- Job: enclose the unfiltered light of a photometer's lamp between its condenser lens and a turning filter wheel, so that it cannot stray past the filters.
- Datums: the beam's axis and the lamp block's front face.
- Lamp block: a 12.1 mm bore opens at the face; the lens's crown lies 2.16 mm inside. The block's nearest edge is 7.5 mm from the axis.
- Light: two beams, slanting about 4.6° to opposite sides, must both cover a 3.7 mm fibre bundle 21.5 mm in front of the face.
- Wheel: its face is 15 mm away; filter holders stand 1.2 mm proud of it. A pin on the wheel sweeps to 6.75 mm from the axis and ends 6 mm short of the block.
- Staff hook a fingernail behind a ridge on the holder, 5.6 mm from the axis. A slip may knock the part with 8 N.
- Dry, 15 to 35 °C.
- Quantity: 1,500 a year.

Every diameter here is concentric, so the snout is turned from 6061 bar. It is anodised black to limit reflections.

The slanting beams set the bores. At the mouth's inner edge, 11.5 mm from the fibres, light needs a radius of 1.85 + 11.5 x tan 4.6° = 2.8 mm; the 6.4 mm mouth gives 3.2. At the lens end, 23.5 mm away, it needs 3.7 mm; the 9 mm bore gives 4.5.

The nose is 11 mm across, which clears the wheel's pin by 1.25 mm and leaves a 1 mm wall. A knock of 8 N at its tip, 10 mm beyond the collar, causes only 8 x 10 / 72 = 1.1 MPa. It reaches 12 mm from the block, 1.8 mm short of the passing holders. A 1.5 mm chamfer at the tip makes room for the fingernail.

A 12 mm spigot, 2 mm long, is bonded into the block's bore and stops short of the lens's crown. The 14 mm collar sets the depth and stays 0.5 mm inside the block's edge.

CAD program (FreeCAD, mm):

```python
"""Lamp snout. Encloses the two LEDs' slanting, unfiltered beams from the condenser to the wheel."""

import FreeCAD as App
import Part
from FreeCAD import Vector

CONDENSER_D = 12
SNOUT_D, SNOUT_L, SNOUT_COLLAR, SNOUT_STEP, SNOUT_BORE, SNOUT_MOUTH, SNOUT_BEVEL = 11, 12, 14, 2, 9, 6.4, 1.5


def rounds(d, z0, z1):
    return Part.makeCylinder(d / 2, z1 - z0, Vector(0, 0, z0))


snout = rounds(CONDENSER_D, -SNOUT_STEP, 0).multiFuse([
    rounds(SNOUT_COLLAR, 0, SNOUT_STEP),
    rounds(SNOUT_D, 0, SNOUT_L),
]).removeSplitter()
top = [e for e in snout.Edges if e.CenterOfMass.z > SNOUT_L - 0.01]
snout = snout.makeChamfer(SNOUT_BEVEL, top)  # room for a fingernail at the holder's ridge
snout = snout.cut(rounds(SNOUT_BORE, -SNOUT_STEP, SNOUT_L - SNOUT_STEP))
snout = snout.cut(rounds(SNOUT_MOUTH, 0, SNOUT_L))

result = snout.removeSplitter()
Part.show(result)
```
